An outdoor 38 kV circuit breaker in a sheet-metal housing needs a seal between roof and walls that keeps out rain and insects from –30 to +40 °C; each of the four sides takes one piece, so 300 breakers a year need 1200. Measured from the housing's vertical centre line, the wall tops offer a flat landing from 860 to 892.5 mm out on every side, and the roof's flat underside ends up 4 mm above it. The folds that form the landing leave eight openings in it, each 12.5 mm wide and about 40 mm from front to back: one at each corner, from 885 to 897.5 mm out to the side, and in front and behind one to each side of the middle, from 462 to 474.5 mm out. The finished roof weighs about 500 kg with its bushings and transformers, and its weight alone has to close the seal to that gap before the bolts in its rim go in.

The roof's weight decides the material. Solid rubber would hardly yield under it, so the seal is a soft closed-cell EPDM sponge, which also soaks up no rain.

The strip is 25 mm wide and 6 mm thick, so the 4 mm gap squeezes it by a third. This sponge then presses back with about 25 kPa: 4 × 1.76 m × 0.025 m × 25 kPa = 4.4 kN, against the roof's 500 × 9.81 = 4.9 kN. A strip as wide as the whole landing would need more than the roof weighs.

Each strip is 1760 mm long, which is the 1785 mm side of the sealed square less one strip's width. Its end butts against the flank of the next strip, so all four are alike, with square ends and no mitres. They are simply cut to length from bought strip, without a tool of their own.

The strips alone would not keep insects out. At the corners the landing's openings reach 5 mm past the strip's outer edge, and at the other four a passage 12.5 mm wide runs under the strip. So all eight are filled flush with the landing, with silicone sealant over a sponge backing, and the roof waits the few days until the sealant has cured. The strips then bear on an unbroken landing. The fillings are made in place on the walls, so the model below has only the strip.

CAD program (OpenSCAD, mm):

```openscad
// Roof gasket: one strip, lying along x. The origin is the middle of its underside, not the housing's centre line.
// The openings in its landing are filled flush with sealant, on the walls, before the roof goes on.

$fn = 96;

HALF_D = 900;  // half the housing's depth
WALL_T = 2.5;  // sheet
WALL_R = 2.5;  // inside bend radius
WALL_BEND = WALL_T + WALL_R;
GASKET_W = 25;
SPONGE_T = 6;  // free thickness; soft closed-cell EPDM, 25 kPa at a third of squeeze
PANEL_Y = HALF_D - WALL_T;  // outer face of the front and back walls

length = 2 * (PANEL_Y - WALL_BEND) - GASKET_W;
width = GASKET_W;
t = SPONGE_T;

translate([-length / 2, -width / 2, 0])
    cube([length, width, t]);
```
